This piece closes the wide end of a vibraphone's keyboard frame and stands on two legs. 400 a year.

Datum: x outwards from its inner face, y from the frame's centre line, z up from the leg plates' top.
- Four beech rails, 16 x 48 mm, z = 2 to 50, butt on the inner face. Their 8 mm dowels stand out 20 mm: at y = ±67.4, z = 11, 26, 41; and at y = ±257.4, z = 19, 33.
- Legs at x = 15, y = ±171: a 13.8 mm spigot 45 mm high, and M6 screws 22 mm either side in y, reaching 14 mm up. Legs must come off repeatedly.
- Tube holders, by 3.5 mm screws at y = ±142.9 and ±182.9, z = 28.
- Corner brackets, by 3.5 mm screws at y = ±282.9, z = 10 and 42.
- Room: 700 mm long, 35 mm thick, 70 mm high.
- Load: 200 N down on either end. The longest bar ends at y = 312.

Glued dowels, wood screws and a visible face all suit beech, the rails' own wood. It is sawn with the grain lengthwise, drilled in a jig and lacquered black.

The block is 640 x 30 x 60 mm, so it reaches 8 mm past the longest bar. A push of 200 N at its end acts 149 mm beyond the leg. Counting only the 16 mm of wood beside the spigot hole, 29,800 / 9,600 = 3 MPa, which is little for beech.

The spigot holes are 14 mm wide and 47 mm deep: an easy fit, with 8 mm of wood on each side. Threads cut in wood would wear, so the leg screws get 8.5 mm holes, 21 mm deep, for threaded steel inserts. Dowel holes are also 21 mm deep and leave 9 mm to the outer face. The top corners are rounded to 10 mm and the long edges eased by 1 mm, for hands and knocks.

CAD program (CadQuery, mm):

```python
"""Bass end block. The solid's x = 0 is the middle of its thickness, so its inner face, the datum for x, is at x = -15."""

from math import atan, cos

import cadquery as cq

NATURAL, SHARP = 1, -1
PITCH = 42
ROW_GAP = 8
BASS_X, BASS_LENGTH, LENGTH_STEP = 10.5 * PITCH, 308, 7.5
INNER, MIDDLE, OUTER = 0.2, 0.5, 0.8  # places along a bar: node, resonator, node
BED_HALF, BED_Z = 500, 733
BLOCK_T, BLOCK_H, BLOCK_R, EASED = 30, 60, 10, 1
BASS, TREBLE = 1, -1  # an end is the sign of its x
BLOCK_L = {BASS: 640, TREBLE: 325}
RAIL_T, RAIL_H, RAIL_TOP = 16, 48, 783
RAIL_Z = RAIL_TOP - RAIL_H / 2
DOWEL_D, DOWEL_L, DOWEL_Z = 8, 40, {INNER: (-15, 0, 15), OUTER: (-7, 7)}  # in both ends of every rail
CORNER_HOLE = 16
FIXING_Z = (-16, 16)
PILOT = 2.5
SPIGOT_HOLE = 14
SPIGOT_L = 45
LEG_SCREW_Y = 22
INSERT_L = 20
INSERT_HOLE = 8.5
HOLDER_T = 8
HOLDER_TOP = 782
HOLDER_SCREW = (20, -21)
LEG_Y = {BASS: 171, TREBLE: 80}
ROWS = (NATURAL, SHARP)


def bar_length(x):
    return BASS_LENGTH - (BASS_X - x) * LENGTH_STEP / PITCH


def line_y(x, share, side):
    """The line through the same share of every bar of a row."""
    return side * (ROW_GAP / 2 + share * bar_length(x))


def corner_screws(end, side):
    slant = atan(OUTER * LENGTH_STEP / PITCH)
    y = line_y(end * BED_HALF, OUTER, side) + side * (RAIL_T / 2 / cos(slant) + CORNER_HOLE)
    return [(y, RAIL_Z + z - BED_Z) for z in FIXING_Z]


def holder_screws(end, side):
    y = line_y(end * (BED_HALF - HOLDER_T / 2), MIDDLE, side)
    return [(y + way * HOLDER_SCREW[0], HOLDER_TOP + HOLDER_SCREW[1] - BED_Z) for way in (-1, 1)]


def dowels(end, side, share):
    y = line_y(end * (BED_HALF - DOWEL_L / 4), share, side)
    return [(y, RAIL_Z + z - BED_Z) for z in DOWEL_Z[share]]


def leg_fixings(end, side):
    return [(0, side * LEG_Y[end] + way * LEG_SCREW_Y) for way in (-1, 1)]


end = BASS

# the block, its long edges eased and its top corners rounded
face = (
    cq.Workplane("XY")
    .box(2 * BLOCK_T, BLOCK_L[end], BLOCK_H, centered=(True, True, False))
    .edges("|X and >Z")
    .fillet(BLOCK_R)
)
block = (
    cq.Workplane("XY")
    .box(BLOCK_T, BLOCK_L[end], BLOCK_H, centered=(True, True, False))
    .edges("|Y")
    .fillet(EASED)
    .intersect(face)
)

# holes in the inner face: corner and holder screws, rail dowels
inner_face = cq.Workplane("YZ", origin=(-end * BLOCK_T / 2, 0, 0))
screws = [point for side in ROWS for point in corner_screws(end, side) + holder_screws(end, side)]
pins = [point for side in ROWS for share in DOWEL_Z for point in dowels(end, side, share)]
block = block.cut(inner_face.pushPoints(screws).circle(PILOT / 2).extrude(end * 19))
block = block.cut(inner_face.pushPoints(pins).circle(DOWEL_D / 2).extrude(end * (DOWEL_L / 2 + 1)))

# holes in the underside: leg inserts and spigots
underside = cq.Workplane("XY")
inserts = [point for side in ROWS for point in leg_fixings(end, side)]
spigots = [(0, side * LEG_Y[end]) for side in ROWS]
block = block.cut(underside.pushPoints(inserts).circle(INSERT_HOLE / 2).extrude(INSERT_L + 1))
block = block.cut(underside.pushPoints(spigots).circle(SPIGOT_HOLE / 2).extrude(SPIGOT_L + 2))

result = block
```
